The last moving block of a robot wrist bends ±115° between two fork legs 86 mm apart; the fork closes 78 mm behind the bend axis. Origin: where the bend axis (y) meets the tool axis (x). The bend reducer's Ø48 output ends at y = −27, with six M5 threads on Ø27, inside a Ø63 case. From the other side comes a shaft carrier with a Ø40 spigot and a Ø59 flange that seats at y = 31, held by four M4 on Ø50. The tool reducer, Ø73 with a 10 mm flange and eight M4 on Ø65, seats at x = 56, with a Ø32 bevel gear behind it. Both bevel gears run in grease, filled and vented by M10 × 1 plugs. A Ø3 × 8 dowel clocks the block to the bend reducer's output at x = −19, z = 0. For mastering, a Ø4 gauge pin through the leg on the +y side enters the block 35.5 mm below the bend axis, and a gauge from the tool flange enters a Ø4 hole in the nose at y = 33, z = −34. Peak torques are 56 N m about the bend axis and 140 N m about the forearm. Need: 400 a year.

Two precise seats on one axis and a third square to them have to meet round one gear mesh, so I mill the body from square 6061 bar. It needs four set-ups.

It is 82 mm wide, which leaves 2 mm to each leg, and 84 high. The Ø73 pocket for the tool reducer then keeps 4.5 mm of wall at the sides and 5.5 above and below. The back is a half-round of 42 mm radius. The nose ends at x = 66, and its rounded corners reach 77.5 mm from the bend axis, less than the fork's 78.

A Ø34 way lets the Ø32 gear in from the nose, and a Ø40 room holds the mesh. Between that room and the bend reducer stands a 9 mm web. The six M5 screws go through it from inside, their heads sunk 5 mm to clear the gears.

CAD program (CadQuery, mm):

```python
"""Wrist body."""

import cadquery as cq

LEAD = 0.5  # lead-in chamfer of seats and spigots
PITCH = {3: 0.5, 4: 0.7, 5: 0.8, 6: 1, 8: 1.25, 10: 1.5, 12: 1.75, 16: 2}
CLEAR = {3: 3.4, 4: 4.5, 5: 5.5, 6: 6.6, 8: 9, 10: 11, 12: 13.5, 16: 18}

SMALL_DOWEL = (3, 8)
J5_PCD = 71
J5_BODY = 63
J5_OUT_Z = 23
J5_OUT_D = 48
J5_OUT_PCD = 27
J6_OD = 73
J6_FLANGE = 10
J6_PCD = 65
J5_PIN_PCD = 38
SMALL_GAUGE_PIN = 4
J5_ZERO = 90
J6_ZERO = (33, -34)
WEB_Y = (50, 58)
WRIST_W, WRIST_H, WRIST_NOSE = 82, 84, 66
CARTRIDGE_Y, CARTRIDGE_SPIGOT, CARTRIDGE_FLANGE, CARTRIDGE_PCD = (26, 31, 36, 45, 56), 40, 59, 50
J6_SEAT = WRIST_NOSE - J6_FLANGE
J5_OUT = J5_OUT_Z - WEB_Y[0]


def near(y):
    """Workplane across the J5 axis, facing -y."""
    return cq.Workplane("XZ", origin=(0, y, 0))


def far(y):
    """Workplane across the J5 axis, facing +y."""
    return cq.Workplane(cq.Plane(origin=(0, y, 0), xDir=(1, 0, 0), normal=(0, 1, 0)))


def ahead(x):
    """Workplane across the J6 axis, facing +x."""
    return cq.Workplane("YZ", origin=(x, 0, 0))


def tap(d, depth):
    """Diameters and depths of a tapped hole: the thread, then its drill."""
    return (d, depth), (round(d - PITCH[d] + 0.01, 1), depth + 3 * PITCH[d])


def ream(d, depth):
    """Diameters and depths of a reamed hole: the fit, then its drill."""
    return (d, depth), (d - 0.2, depth + 1.5)


def drill(body, mouths, *steps):
    """Cuts a set of like holes. Threads are plain, at their major diameter."""
    for d, depth in steps:
        body = body.cut(mouths.circle(d / 2).extrude(-depth))
    return body


def bore(body, mouth, d, depth):
    """Cuts a seat with its lead-in."""
    r = d / 2
    lead_in = cq.Solid.makeCone(r + LEAD, r, LEAD, mouth.plane.origin, mouth.plane.zDir * -1)
    return body.cut(mouth.circle(r).extrude(-depth)).cut(lead_in)


wrist = (
    near(WRIST_W / 2)
    .moveTo(0, WRIST_H / 2)
    .lineTo(WRIST_NOSE, WRIST_H / 2)
    .lineTo(WRIST_NOSE, -WRIST_H / 2)
    .lineTo(0, -WRIST_H / 2)
    .threePointArc((-WRIST_H / 2, 0), (0, WRIST_H / 2))
    .close()
    .extrude(WRIST_W)
    .edges("|Y and >X")
    .fillet(2)
)

# J5 recess and pilot
wrist = bore(wrist, near(-WRIST_W / 2), J5_BODY + 3, WRIST_W / 2 + J5_OUT - 3)
wrist = bore(wrist, near(J5_OUT - 3), J5_OUT_D, 3)
# cartridge recess and gear room
wrist = bore(wrist, far(WRIST_W / 2), CARTRIDGE_FLANGE + 2, WRIST_W / 2 - CARTRIDGE_Y[1])
wrist = bore(wrist, far(CARTRIDGE_Y[1]), CARTRIDGE_SPIGOT, CARTRIDGE_Y[1] - J5_OUT - 9)
# J6 recess and way
wrist = bore(wrist, ahead(WRIST_NOSE), J6_OD, J6_FLANGE)
wrist = bore(wrist, ahead(J6_SEAT), 34, J6_SEAT - 9)

# counterbored screw holes and dowel of the J5 output
wrist = drill(wrist, far(J5_OUT + 9).polarArray(J5_OUT_PCD / 2, 30, 360, 6), (9.5, 5), (CLEAR[5], 9))
wrist = drill(wrist, near(J5_OUT).pushPoints([(-J5_PIN_PCD / 2, 0)]), *ream(SMALL_DOWEL[0], 4.5))
# cartridge and J6 threads
wrist = drill(wrist, far(CARTRIDGE_Y[1]).polarArray(CARTRIDGE_PCD / 2, 45, 360, 4), *tap(4, 9))
wrist = drill(wrist, ahead(J6_SEAT).polarArray(J6_PCD / 2, 22.5, 360, 8), *tap(4, 9))
# ports in the underside
ports = cq.Workplane("YX", origin=(0, 0, -WRIST_H / 2)).pushPoints([(y, 9) for y in (-10, 14)])
wrist = drill(wrist, ports, (10, 29))
# gauge pin holes for the zeros of J5 and J6
wrist = drill(wrist, far(WRIST_W / 2).polarArray(J5_PCD / 2, J5_ZERO, 360, 1), *ream(SMALL_GAUGE_PIN, 6))
wrist = drill(wrist, ahead(WRIST_NOSE).pushPoints([J6_ZERO]), *ream(SMALL_GAUGE_PIN, 6))

result = wrist
```
